The input piece of a harmonic drive turns at 3,500 rpm on a 14 mm motor shaft with a 5 mm key, and springs a thin ball bearing oval by 0.36 mm, plus 0.005 mm to take up its ball play. Depths are from the upper face of the bearing's inner ring, which has a 45.212 mm bore when round, is 6.35 mm wide and 48.6 mm across its lands; the loose ball cage, from 50.9 to 55.7 mm in diameter, ends 7.5 mm down and must not drop out, and the bearing's outer ring has a 57.9 mm bore. Four M4 threads on a 32 mm circle are wanted, one in line with the key, the peak torque is 5.5 N m, the shaft's own bearings centre it and take the thrust, and the year's need is 5,000.

The shaft is already well centred, so one solid piece does the work, without a floating coupling. C45 bar, bought tempered, is turned, tapped and broached for the key. The oval and the bore are finished in one holding, because any offset between them would make the two lobes unequal.

The oval measures 45.96 by 44.50 mm. Its mean diameter is 0.015 mm over the ring's bore, which grips the ring without overstressing it.

A round 47.6 mm shoulder stops the ring and stays under its lands. Below it, a 54 mm flange, 1.5 mm thick, reaches under the cage and keeps it between the balls with 0.4 mm to spare.

A 24 mm hub brings the length to 16 mm for the key. The key stands 2 mm out of the shaft, so at peak torque its flank sees 5,500/7/(2 × 16) = 25 MPa.

CAD program (CadQuery, mm):

```python
"""Cam. The lobes lie along x, with the keyway; z = 0 is the top face."""

import cadquery as cq

EDGE = 0.3
LEAD_IN = 0.5
NOSE_R = 0.4
M4 = 4
LOBE = 0.36  # how far the cam springs the bearing and the flexspline outward
WAVE_BORE = 45.212
WAVE_INNER_W = 6.35
BALL_PLAY = 0.005
CAM_PRESS = 0.015  # a k5 seat: 80 MPa of hoop stress in the inner ring
CAM_R = (WAVE_BORE + CAM_PRESS) / 2
CAM_LOBE = LOBE + BALL_PLAY
SHOULDER_D, SHOULDER_T = 47.6, 1.5
FLANGE_D, FLANGE_T = 54, 1.5  # keeps the cage between the balls
CAM_T = WAVE_INNER_W + SHOULDER_T + FLANGE_T
HUB_D, HUB_FILLET, CAM_H = 24, 0.8, 16
SHAFT_D, KEY_W, KEY_TO = 14, 5, 9.3  # bore 14 H7, keyway DIN 6885-1 5 x 5
CAM_CIRCLE, CAM_HOLES, CAM_HOLE_EDGE = 32, 4, 0.1

hub, flange, shoulder = HUB_D / 2, FLANGE_D / 2, SHOULDER_D / 2
flange_top = FLANGE_T - CAM_T

lobes = (
    cq.Workplane("XY")
    .ellipse(CAM_R + CAM_LOBE, CAM_R - CAM_LOBE)
    .extrude(-WAVE_INNER_W)
    .faces(">Z")
    .edges()
    .chamfer(EDGE)
)

body = (
    cq.Workplane("XZ")
    .moveTo(0, -CAM_H)
    .lineTo(hub - LEAD_IN, -CAM_H)
    .lineTo(hub, LEAD_IN - CAM_H)
    .lineTo(hub, -CAM_T - HUB_FILLET)
    .tangentArcPoint((hub + HUB_FILLET, -CAM_T), relative=False)
    .lineTo(flange - EDGE, -CAM_T)
    .lineTo(flange, EDGE - CAM_T)
    .lineTo(flange, flange_top - EDGE)
    .lineTo(flange - EDGE, flange_top)
    .lineTo(shoulder + NOSE_R, flange_top)
    .tangentArcPoint((shoulder, flange_top + NOSE_R), relative=False)
    .lineTo(shoulder, -WAVE_INNER_W)
    .lineTo(0, -WAVE_INNER_W)
    .close()
    .revolve(360, (0, 0, 0), (0, 1, 0))
)

# bore, chamfered at both ends
part = lobes.union(body).faces(">Z").workplane(origin=(0, 0, 0)).hole(SHAFT_D)
part = part.faces("|Z").edges(cq.selectors.RadiusNthSelector(0)).chamfer(LEAD_IN)

keyway = (
    cq.Workplane("XY", origin=(0, 0, -CAM_H))
    .box(KEY_TO, KEY_W, CAM_H, centered=(False, True, False))
)
part = part.cut(keyway)

# screw holes, chamfered at the top
part = (
    part.faces(">Z")
    .workplane(origin=(0, 0, 0))
    .polarArray(CAM_CIRCLE / 2, 0, 360, CAM_HOLES)
    .hole(M4)
)
part = part.faces(">Z").edges(cq.selectors.RadiusNthSelector(0)).chamfer(CAM_HOLE_EDGE)

result = part
```
